- Throws open the flip cover of a drinking bottle when its latch lets go, and holds it open.
- Sits on the hinge pin, 3 mm in diameter, in a gap 14.8 mm wide.
- With the cover shut, a shelf on the lid lies 2.3 mm below the pin's axis, from 3 to 5.5 mm in front of it. The underside of the cover's bridge lies 2.3 mm above the axis, starting 1.5 mm in front.
- The cover turns 175°. Its weight asks 9.3 N mm at the start; open, about 5 N mm should remain.
- An empty bottle must not be thrown over, so no more energy than needed.
- Wet surroundings, washing at 70 °C; 100,000 a year.

The start needs clearly more than 9.3 N mm and the end about 5, with little energy between. That calls for a soft spring with many turns and a preload, in stainless spring wire (301) because it gets wet.

With the cover shut, the 0.55 mm wire makes 22.5 turns with a mean diameter of 4 mm. Its rate is 193,000 × 0.55⁴ / (64 × 4 × 22.5) = 3.1 N mm per radian. With 100° of preload left when open, it gives 5.4 N mm there and 14.7 shut. The energy released is about 31 mJ. The bending stress when shut is about 900 MPa, or 1,000 with the coil's curvature, which hard-drawn spring wire bears.

Wound up, the coil is still 3.45 mm inside, so it stays free on the 3 mm pin. It is about 14 mm long in the 14.8 mm gap. Straight 5 mm legs leave the coil at its bottom and top, and lie flat on the shelf and under the bridge.

CAD program (FreeCAD, mm):

```python
"""Hinge spring."""

import FreeCAD as App
import Part
from FreeCAD import Vector

TORSION_R, TORSION_WIRE, TORSION_PITCH, TORSION_TURNS = 2, 0.55, 0.6, 22.5
TORSION_LEG = 5


def torsion_path():
    """The hinge spring's wire: the leg on the lid, the coil about x, the leg under the cover."""
    length = TORSION_PITCH * TORSION_TURNS
    helix = Part.makeHelix(TORSION_PITCH, length, TORSION_R)
    helix.Placement = App.Placement(Vector(-length / 2, 0, 0), App.Rotation(Vector(0, 1, 0), 90))
    coil = helix.Edges[0]
    start, end = coil.valueAt(coil.FirstParameter), coil.valueAt(coil.LastParameter)
    leg = Vector(0, -TORSION_LEG, 0)
    return [Part.makeLine(start + leg, start), coil, Part.makeLine(end, end + leg)]


edges = torsion_path()
path = Part.Wire(edges)

profile = Part.Wire(
    Part.makeCircle(TORSION_WIRE / 2, edges[0].valueAt(edges[0].FirstParameter), Vector(0, 1, 0))
)
result = path.makePipeShell([profile], True, False)
Part.show(result)
```
